- This hook hangs a 680 kg hand cable hoist from its anchor. It must swivel under the frame's weight and must never work loose.
- Greatest working load: 6,670 N on the rope plus 430 N from the hand, 7.1 kN in all. The hoist can lean, which bends the hook's stem where it enters the frame.
- Frame: a bridge 20 mm thick with a reamed 16 mm vertical hole. Take its top face as datum.
- Below the bridge, the drum's flange turns 45.5 mm under the datum; nothing may reach it.
- The frame is open at one side below the bridge, for fitting and locking whatever retains the hook.
- It must accept a 25 mm round bar.
- Used outdoors, dropped and dragged.
- 5,000 a year.

Bending and tension are kept apart along the stem.

- **Journal:** 15.85 mm in diameter and 21 mm long. It fills the 16 mm hole and takes the bending. Being 1 mm longer than the bridge is thick, it lets a washer tighten on its shoulder while the hook still turns.
- **Thread:** M12 below the journal carries the tension: 7,100 / 84.3 = 84 MPa. A 3.2 mm cross hole takes a split pin that locks a castle nut.
- **Length:** the 44 mm stem ends 43 mm below the datum when the hoist hangs, 2.5 mm clear of the drum. Pushed down onto its collar, it still clears by 1.5 mm.
- **Bow:** the throat is 33 mm wide, less the latch's lug or the folded latch; the 27 mm left passes the bar. The back is about 21 x 17.5 mm, with its centre 26.5 mm off the load line; straight-beam bending plus tension gives about 270 MPa, and more at the inside of the curve.
- **Latch:** a lug on the neck carries a sprung latch, 35 mm from its pin to its end, which closes behind the tip. Without it, the bar could slip back out of the throat when the rope is slack, and the hoist would come off its anchor. The crown is high enough to keep a seated 25 mm bar 40 mm from the pin, so the latch swings shut 5 mm beneath it; with the crown 15 mm lower, the bar would come within 26 mm and block the latch.
- **Asked of the latch's designer:** a steel channel astride the 6 mm lug, with eyes of 4 mm radius and no more than 5 mm deep beyond them, its spring, and a 3 mm rivet. It folds back against the neck as the bar goes in. The hook alone doesn't hold a slack hoist, so none may leave the works without its latch, which is still to be drawn.
- **Material:** 42CrMo4, drop forged on a flat parting and tempered to 34 HRC, which yields near 900 MPa. The stem is turned and the lug drilled afterwards.

The part in CadQuery (millimetres):

```python
"""Top hook, with Y up from the collar's underside, which is 1 mm above the frame's top face when the hoist hangs."""

import math
import cadquery as cq

FORGE_DRAFT = 8
BRIDGE = 20
TOP_HOOK = [(-7.5, 1, 7.5, 1, 14), (-6, 10.5, 7.5, 6.5, 14), (-0.5, 19, 12.5, 12, 14.5), (6.5, 25.5, 22, 16.5, 15.5), (13, 32.5, 31, 24, 16.5), (16, 48, 37, 45.5, 17.5),
            (14.5, 64, 34, 72, 18), (9, 71.5, 20.5, 87, 18), (0, 75.5, 1, 93.5, 17.5), (-9, 74.5, -17, 91.5, 16), (-16, 70, -28.5, 82.5, 14),
            (-22.5, 57, -35, 64, 12), (-27, 38.5, -36, 43.5, 9.5), (-31.5, 33.5, -38.5, 38, 7.5), (-36, 30.5, -41, 35, 5.5), (-38.5, 30.5, -41, 32.5, 2.5)]
COLLAR_D, COLLAR_H = 19, 4.5
SHANK_HOLE = 16
SWIVEL_PLAY = 1
SHANK_D = 12
SHANK_L = 44
JOURNAL_D, JOURNAL_L = SHANK_HOLE - 0.15, BRIDGE + SWIVEL_PLAY
WASHER_T = 6
NUT_H = 15
NUT_BODY = 10
NUT_PIN_D = 3.2
LATCH_PIN = (-10, 11)  # the latch reaches 35 from here; a seated 25 mm bar stays 40 away
LUG_R, LUG_HALF, LUG_HOLE = 4, 3, 3.2


def hook_half(rows):
    """The half above the parting: egg-shaped sections, thickest near the inside of the bend."""
    lean, sections = math.tan(math.radians(FORGE_DRAFT)), []
    z = cq.Vector(0, 0, 1)
    for xi, yi, xo, yo, thick in rows:
        inner, across, up = cq.Vector(xi, yi, 0), cq.Vector(xo - xi, yo - yi, 0), cq.Vector(0, 0, thick / 2)
        turns = [math.radians(30 * k) for k in range(7)]
        points = [inner + across * ((1 - math.cos(t)) / 2) + up * (math.sin(t) * (0.97 + 0.25 * math.cos(t))) for t in turns]
        way = across.normalized() * lean
        crown = cq.Edge.makeSpline(points, tangents=[(way + z) * (0.33 * thick), (way - z) * (0.2 * thick)], parameters=list(range(7)), scale=False)
        sections.append(cq.Wire.assembleEdges([crown, cq.Edge.makeLine(points[-1], inner)]))
    return cq.Solid.makeLoft(sections)


def collar():
    """Collar and shank of the top hook, along -Y."""
    return (
        cq.Workplane("XY")
        .polyline([(0, COLLAR_H + 2), (COLLAR_D / 2 - 0.5, COLLAR_H - 1), (COLLAR_D / 2, 0), (JOURNAL_D / 2, 0),
                   (JOURNAL_D / 2, -JOURNAL_L), (SHANK_D / 2, -JOURNAL_L), (SHANK_D / 2, 1 - SHANK_L), (SHANK_D / 2 - 1, -SHANK_L), (0, -SHANK_L)])
        .close()
        .revolve(360, (0, 0, 0), (0, 1, 0))
        .edges("%CIRCLE").edges(">Y").fillet(2)
    )


def latch_lug():
    """The latch's lug, from its pin into the neck, drafted to both sides of the parting."""
    x, y = LATCH_PIN
    length, draft = 2 * LUG_R - x, 2 * LUG_HALF * math.tan(math.radians(FORGE_DRAFT))
    return (
        cq.Workplane("XY", origin=(x / 2, y, 0))
        .slot2D(length, 2 * LUG_R)
        .workplane(offset=LUG_HALF)
        .slot2D(length - draft, 2 * LUG_R - draft)
        .loft(ruled=True)
        .mirror("XY", union=True)
    )


NUT_TOP = -JOURNAL_L - WASHER_T  # below the collar
NUT_PIN_Y = NUT_TOP - (NUT_BODY + NUT_H) / 2  # half way up the slots

pin_hole = cq.Workplane("YZ", origin=(0, NUT_PIN_Y, 0)).circle(NUT_PIN_D / 2).extrude(SHANK_D, both=True)
latch_hole = cq.Workplane("XY", origin=(*LATCH_PIN, 0)).circle(LUG_HOLE / 2).extrude(LUG_HALF + 1, both=True)

result = (
    cq.Workplane(obj=hook_half(TOP_HOOK))
    .mirror("XY", union=True)
    .union(collar())
    .union(latch_lug())
    .cut(pin_hole)
    .cut(latch_hole)
)
```
